- Slides on the copper round an engraving cutter and draws its dust away.
- Datum: the cutter's axis on the copper's surface.
- Hangs on a bar in front, whose rear face is 30 mm from the axis and whose underside is 2 mm up. M4 screws come through it at x ±20, 6.5 mm up.
- The bar's suction mouth is 16 x 6 mm, at x -39.5, 6.5 mm up.
- With the shoe raised, the spindle's 32 mm nose comes down through it to fetch tools. The 45 mm body stops 14 mm above the shoe's lowest face, and the 70 mm wide clamp round it 12 mm above.
- A tool rack begins 28 mm behind the axis when the cutter is at the work's edge.
- Pressed down with 47 N. It must also draw when partly beyond the board.
- Fine glass and copper dust. 120 a year.

A closed, curved duct inside a 9 mm plate cannot be milled from one piece, and 120 a year would not pay for a mould. PA12 powder printing forms it directly, and loose powder leaves by both ends.

The duct keeps the bar's 16 x 6 mm from mouth to tool, with 1.5 mm of wall above and below. Because it is closed, it still draws at the cutter beyond the board's edge.

The central hole is 36 mm, 2 mm clear round the spindle's nose. Only a ring touches the copper: its land runs from 38 to 44 mm in diameter and stands 2 mm proud. With 47 N it presses at 0.12 MPa. Both edges are bevelled, to help it over board edges.

The plate ends 26 mm behind the axis, 2 mm short of the rack. Two 5 mm holes take threaded inserts for the M4 screws, so a worn shoe is quickly changed.

The part in build123d (millimetres):

```python
"""Dust shoe. Its duct is closed from the ring round the tool to the bar, so it draws at the cutter beyond the board's edge too. It is screwed tight while its sole lies on a board. The origin is on the cutter's axis, 80 above the copper that the sole lies on."""

from build123d import *

FRONT_W = 104
FRONT_YS = (-58, -30)
DUST_X = -39.5
FOOT_ZS, FOOT_BACK, FOOT_HOLE, FOOT_DUCT, FOOT_SCREWS = (-80, -68), 26, 36, (16, 6), (-20, 20)
FOOT_CLEAR, SOLE, SHOE_TOP = 2, (38, 44, 50), FOOT_ZS[1] - 1  # only a bevelled ring round the tool slides on the copper: its land, and its root
FOOT_MIDDLE = (FOOT_ZS[0] + FOOT_CLEAR + SHOE_TOP) / 2
SHOE_INSERT = (5, 8)
DOWN = (Align.CENTER, Align.CENTER, Align.MAX)
WAYS = {"+x": (1, 0, 0), "-x": (-1, 0, 0), "+y": (0, 1, 0), "-y": (0, -1, 0), "+z": (0, 0, 1), "-z": (0, 0, -1)}
CUT = Mode.SUBTRACT


def pm(half, middle=0):
    return (middle - half, middle + half)


def grid(us, vs):
    return [(u, v) for u in us for v in vs]


def spots(way, level, points):
    """Places on the face that looks along way, at that level; each point gives the other two of x, y, z."""
    k = "xyz".index(way[1])
    return [Location(Plane((*p[:k], level, *p[k:]), z_dir=WAYS[way])) for p in points]


def drill(places, d, depth):
    with Locations(*places):
        Cylinder(d / 2, depth, align=DOWN, mode=CUT)


def run(section, axis, span, mode=Mode.ADD):
    """A section drawn on the other two of x, y, z, extruded over a span of the axis."""
    plane = {"x": Plane.YZ.offset(span[0]), "y": Plane.XZ.offset(-span[0]), "z": Plane.XY.offset(span[0])}[axis]
    extrude(plane * section, amount=span[1] - span[0], dir=WAYS["+" + axis], mode=mode)


def outline(points, corners=()):
    """A polygon; corners: (index of a point, radius)."""
    with BuildSketch() as shape:
        Polygon(*points, align=None)
        for k, r in corners:
            fillet(shape.vertices().sort_by_distance((*points[k], 0))[0], r)
    return shape.sketch


def turned(*profile):
    """A body of revolution about z from its (radius, z) corners."""
    revolve(Plane.XZ * outline(profile), Axis.Z)


low, front, half, under = FOOT_ZS[0], FRONT_YS[1], FOOT_DUCT[0] / 2, FOOT_ZS[0] + FOOT_CLEAR
with BuildPart() as shoe:
    run(outline([(-FRONT_W / 2, front), (FOOT_BACK + 2, front), (FOOT_BACK + 2, FOOT_BACK), (-FRONT_W / 2, FOOT_BACK)], [(2, 20), (3, 20)]), "z", (under, SHOE_TOP))
    turned((FOOT_HOLE / 2, under), (FOOT_HOLE / 2, low + 1), (SOLE[0] / 2, low), (SOLE[1] / 2, low), (SOLE[2] / 2, under))
    drill(spots("+z", SHOE_TOP, [(0, 0)]), FOOT_HOLE, SHOE_TOP - under)
    run(outline([(DUST_X - half, front), (DUST_X + half, front), (DUST_X + half, -half), (0, -half), (0, half), (DUST_X - half, half)], [(2, 4), (5, 20)]),
        "z", pm(FOOT_DUCT[1] / 2, FOOT_MIDDLE), CUT)
    drill(spots("-y", front, grid(FOOT_SCREWS, [FOOT_MIDDLE])), SHOE_INSERT[0], SHOE_INSERT[1] + 1.5)

result = shoe.part
```
